Two of these draw dusty air from inside a covered linear track, one above each rail; 300 a year.

- Two end plates have inner faces 870 mm apart. One has a blind socket, 16.1 mm across and 5 deep. The other, 15 thick, has a 16.1 mm hole right through, where retaining compound holds the tube against pulling and turning.
- A 16 mm exhaust hose pushes on outside the second plate and needs about 25 mm to grip. It gives 1 kPa of suction.
- Air should be taken in all along an 820 mm rail, which is centred 450 mm from the socket plate's inner face, and from below, where the dust arises.
- A carriage passes under it, its top 10 mm below the holes' centreline.
- Cleanroom air, no load beyond its own weight and the hose.

Plates and hose all suit a 16 mm outside diameter, so plain 6063 tube with a 1 mm wall needs only sawing and drilling. The length is 5 + 870 + 15 + 25 = 915 mm. The blind socket closes one end, so no plug is needed.

Supported at its ends, the tube sags about 0.1 mm under its own weight. The carriage passes 2 mm below it, so no middle support is needed.

Fourteen 4 mm openings, 60 mm apart, face down along the rail. They are drilled through the lower wall only, in a jig. Together they have 176 mm² against the bore's 154, so those nearest the hose will draw more than those at the closed end. Smaller holes would even this out but pass less air; I keep the flow. Anodising gives a surface that doesn't shed.

The model, in CadQuery:

```python
"""Suction pipe. Open below, all along the rail; its far end stands out of the second plate for the 16 mm exhaust hose.

y runs along the pipe from its closed end, on the socket's floor, so the socket plate's inner face is at y = 5. z is up.
"""

import cadquery as cq


def row(count, pitch):
    return [(k - (count - 1) / 2) * pitch for k in range(count)]


BODY_L = 900
MID = BODY_L / 2
STROKE_MID = MID + 15  # the rail's middle, from the socket plate's outer face
PLATE_T = 15
RAIL_HOLE_Y = row(14, 60)
PIPE_D = 16
PIPE_WALL = 1
PIPE_SOCKET = 5
PIPE_SPIGOT = 25
PIPE_Y = PLATE_T - PIPE_SOCKET
PIPE_L = BODY_L + PIPE_SPIGOT - PIPE_Y

pipe = (
    cq.Workplane("XZ")
    .circle(PIPE_D / 2)
    .circle(PIPE_D / 2 - PIPE_WALL)
    .extrude(-PIPE_L)
)

# suction openings
openings = (
    cq.Workplane("XY", origin=(0, 0, -PIPE_D / 2))
    .pushPoints([(0, STROKE_MID - PIPE_Y + y) for y in RAIL_HOLE_Y])
    .circle(4 / 2)
    .extrude(PIPE_D / 2)
)

result = pipe.cut(openings)
```
